Design the rear half of a round robot's outer skin. It hides the chassis and guards the gap under a cabin that rises 40 mm. Heights are from the floor, radii from the robot's axis, angles from its right side toward the back.

- Below: a rim upstand, its radius falling from 261.2 mm at 63 mm high to 261.1 mm at its top, 70 mm high.
- Above: four M4 posts, tops at 391 mm, radius 232.5 mm, at 20, 65, 115 and 160°.
- In front: the front skirt, which ends 26 mm ahead of the axis and 314 mm high; on it the collar, which ends level with the axis and 401 mm high.
- The cabin's foot flange has an inner radius of 242.8 mm and starts 366 mm high. Keep within 2 mm of it for the first 35 mm of its rise, and beyond that keep out a child's finger, 5.6 mm thick (IEC 61032 probe 19).
- A safety strip, 11 x 4 mm, lies under the foot at 360 mm; its lead drops at 135°, radius 246.5 mm.
- At 90°: charge block, 124 x 80 mm, centred 121 mm high; flush fuse cover, 150 x 96 mm, centred at 220 mm.
- Controls: 22 mm stop button at 35°, 325 mm high; 8 mm button at 35° and 16 mm key switch at 43°, both 230 mm high.

Indoors, knocked by luggage. 3,000 yearly.

This is a large curved skin with a ledge, a lip and two windows, needed 3,000 times a year, so it is injection-moulded in ABS with 3 mm walls.

It is pulled along the robot's axis, and its round faces lean for that. The outside narrows from 264.5 mm radius at its foot to 262 mm at 275 mm high, then to 254 mm at the ledge. One slide forms the charge window and another the fuse cover's rebate. The control holes point in other directions, so they are drilled afterwards.

The foot slips over the rim's upstand, which centres it. The ledge is 12.6 mm wide and takes the 11 mm safety strip. Inside it a lip rises to 401 mm, its radius falling from 241.4 to 240.9 mm, so the cabin's flange stays 1.5 to 1.9 mm away along the lip. In the last 5 mm of the rise the flange climbs past the lip's top and ends 5.5 mm from it, only just too narrow for the 5.6 mm finger. A moulding of this size varies by more than that 0.1 mm, so the lift's upper switch must stop the cabin at 38 mm, where the flange is 3.1 mm above the lip and the gap under 4 mm; the last 2 mm are only overrun to the hard stop. A flange turned inward from the lip rests on the four posts, where the cabin hides the screws.

The model, in FreeCAD:

```python
"""Rear skirt."""

import FreeCAD as App
import Part
from FreeCAD import Vector
from math import cos, radians, sin, tan

WALL = 3  # moulded shells
M4_FREE = 4.5


def polar(r, angles, z=0):
    return [Vector(r * cos(radians(a)), r * sin(radians(a)), z) for a in angles]


SKIRT_Z = 63
CREASE_Z = 275
SLOT_Z = 314
LEDGE_Z = 360
LIP_Z = 401
SKIRT_R, CREASE_R, LEDGE_R = 264.5, 262, 254
LIP_R = 241.4
LIP_TOP_R = 240.9
WELL_R = 228
LIP_FLANGE_Z = 394
SEAM_LEADS = polar(246.5, [135], LEDGE_Z)
FUSE_COVER = (150, 172, 268)
COVER_LAP = 3
SKIRT_SEAM_Y = -25
CONTACT_Z = 133
BLOCK_W = 124
BLOCK_H = 80
BLOCK_DROP = 12
CHASSIS_STOP, BUTTONS = (35, 325), [(35, 230), (43, 230)]  # angle and height of the stop, power and brake release buttons
BUTTON_HOLES, STOP_HOLE = (8.2, 16.2), 22.5  # IEC 60947 16 and 22 mm panel holes
REAR_POSTS = polar(232.5, (20, 65, 115, 160), LIP_FLANGE_Z)


def rounded(w, h, r, y, z):
    """A rounded rectangle in x and z, centred on x = 0 and the height z."""
    def p(u, v):
        return Vector(u, y, z + v)

    a, b = w / 2, h / 2
    c = r * (1 - cos(radians(45)))
    outline = [
        Part.LineSegment(p(r - a, -b), p(a - r, -b)),
        Part.Arc(p(a - r, -b), p(a - c, c - b), p(a, r - b)),
        Part.LineSegment(p(a, r - b), p(a, b - r)),
        Part.Arc(p(a, b - r), p(a - c, b - c), p(a - r, b)),
        Part.LineSegment(p(a - r, b), p(r - a, b)),
        Part.Arc(p(r - a, b), p(c - a, b - c), p(-a, b - r)),
        Part.LineSegment(p(-a, b - r), p(-a, r - b)),
        Part.Arc(p(-a, r - b), p(c - a, c - b), p(r - a, -b)),
    ]
    return Part.Wire([g.toShape() for g in outline])


def holes(centres, d, depth, out=Vector(0, 0, 1)):
    """Holes that go in against the outward direction."""
    return [Part.makeCylinder(d / 2, depth, c, out * -1) for c in centres]


def turned(profile):
    """Revolves (radius, z) points about z, starting at the front."""
    points = [Vector(0, -r, z) for r, z in profile]
    face = Part.Face(Part.makePolygon(points + points[:1]))
    return face.revolve(Vector(0, 0, 0), Vector(0, 0, 1), 360)


def shoulder_r(z):
    return CREASE_R + (LEDGE_R - CREASE_R) * (z - CREASE_Z) / (LEDGE_Z - CREASE_Z)


def skirt_r(z):
    return shoulder_r(z) if z > CREASE_Z else SKIRT_R + (CREASE_R - SKIRT_R) * (z - SKIRT_Z) / (CREASE_Z - SKIRT_Z)


def skirt_line(inset, top):
    return [(SKIRT_R - inset, SKIRT_Z), (CREASE_R - inset, CREASE_Z), (shoulder_r(top - inset) - inset, top - inset)]


def lip_line(inset, top):
    return [(LIP_R - inset + (LIP_TOP_R - LIP_R) * (z - LEDGE_Z) / (LIP_Z - LEDGE_Z), z) for z in (LEDGE_Z - inset, top)]


def skirt_body(inset):
    return turned([(0, SKIRT_Z), *skirt_line(inset, LEDGE_Z), (0, LEDGE_Z - inset)])


def cover_outline(size, less):
    """A cover's outline, drawn through the rear of the skirt."""
    w, z0, z1 = size
    wire = rounded(w - 2 * less, z1 - z0 - 2 * less, 9 - less, 235, (z0 + z1) / 2)
    return Part.Face(wire).extrude(Vector(0, 80, 0))


def cover_seat(size):
    """The opening behind a cover, with the rebate in which it lies flush."""
    rebate = cover_outline(size, 0).cut(skirt_body(WALL / 2))
    return cover_outline(size, COVER_LAP).fuse(rebate)


def contact_window():
    """A rounded opening that widens outward by 1 degree a side."""
    w, h, r, depth = BLOCK_W + 1, BLOCK_H + 1, 10, 90
    more = depth * tan(radians(1))
    z = CONTACT_Z - BLOCK_DROP
    inner = rounded(w, h, r, 242, z)
    outer = rounded(w + 2 * more, h + 2 * more, r + more, 242 + depth, z)
    return Part.makeLoft([inner, outer], True, True)


def rear_skirt_moulding():
    flange = [(LIP_TOP_R - 2, LIP_Z), (LIP_TOP_R - 2.2, LIP_FLANGE_Z), (WELL_R, LIP_FLANGE_Z), (WELL_R, LIP_FLANGE_Z - WALL)]
    shell = turned([*skirt_line(0, LEDGE_Z), *lip_line(0, LIP_Z), *flange, *lip_line(WALL, LIP_FLANGE_Z - WALL)[::-1], *skirt_line(WALL, LEDGE_Z)[::-1]])
    rear = [(SKIRT_SEAM_Y, 0), (300, 0), (300, LIP_Z + 1), (0.5, LIP_Z + 1), (0.5, SLOT_Z), (SKIRT_SEAM_Y, SLOT_Z)]
    points = [Vector(-300, y, z) for y, z in rear]
    half = Part.Face(Part.makePolygon(points + points[:1])).extrude(Vector(600, 0, 0))
    part = shell.common(half)
    part = part.cut(contact_window())
    part = part.cut(cover_seat(FUSE_COVER))
    return part.cut(holes(REAR_POSTS, M4_FREE, WALL) + holes(SEAM_LEADS, 6, WALL))


def button_hole(angle, z, d):
    """A hole square to the rear skirt."""
    r = skirt_r(z)
    out = polar(1, [angle], r - skirt_r(z + 1))[0]
    out.normalize()
    return holes([polar(r, [angle], z)[0] + out], d, 6, out)


part = rear_skirt_moulding()
part = part.cut(button_hole(*CHASSIS_STOP, STOP_HOLE))
for at, d in zip(BUTTONS, BUTTON_HOLES):
    part = part.cut(button_hole(*at, d))

result = part.removeSplitter()
Part.show(result)
```
